This wall closes the rear of a drone's electronics bay and carries the ground crew's lock-out button.
- It stands between two decks, each 2 mm thick, 40 mm apart.
- Each deck has two slots, 24.25 x 1.75 mm, centred 80 mm to either side of the wall's middle.
- Corner blocks limit the length: 262 mm is free between them.
- The button has a 16 mm threaded barrel, an 18 mm head and a nut behind. It sits 50 mm right of the middle, seen from the drone's rear towards its nose, at half height.
- A thumb pushes the button; rain and spray strike the outside.
- The upper deck is fitted after the wall.
- Yearly need: 40.

Two tabs at top and bottom locate the wall, so it needs no screws or bent flanges. It is laser-cut from 1.5 mm 6061, which enters the 1.75 mm slots with room for sealant, and black anodised.

The body is 260 x 39.8 mm. The missing 0.2 mm lets the decks close on the corner blocks and not on this edge; sealant fills the gap along its whole length. The tabs measure 43.8 mm from tip to tip against 44 mm over both decks, so they do not stand proud. Their corners are rounded by 0.8 mm to find the slots.

The wall is 2 mm shorter than the space between the blocks, and sealant fills both ends. The button's hole is 16.2 mm, which leaves a land of 0.9 mm under the 18 mm head all round. Dry metal there would let rain creep in along the barrel, so a thin ring of sealant goes under the head before the nut is tightened.

The model, in build123d:

```python
"""Rear wall, lying flat about its middle: outer face on z = 0, y up, +x to the left as seen from the drone's rear."""

from build123d import *

PLATE_T, WALL_T = 2, 1.5
DECK_GAP = 40
END_WALL_L = 260
TAB_L = 24
WALL_PLAY = 0.2
END_TABS = (-80, 80)
BUTTON_X, BUTTON_HOLE = -50, 16.2  # the lock-out button's place and hole
length = END_WALL_L
tabs = END_TABS
holes = [(BUTTON_X, BUTTON_HOLE)]

with BuildPart() as part:
    with BuildSketch():
        Rectangle(length, DECK_GAP - WALL_PLAY)
        with Locations(*[(at, 0) for at in tabs]):
            RectangleRounded(TAB_L, DECK_GAP + 2 * PLATE_T - WALL_PLAY, 0.8)
        for at, d in holes:
            with Locations((at, 0)):
                Circle(d / 2, mode=Mode.SUBTRACT)
    extrude(amount=WALL_T)

result = part.part
```
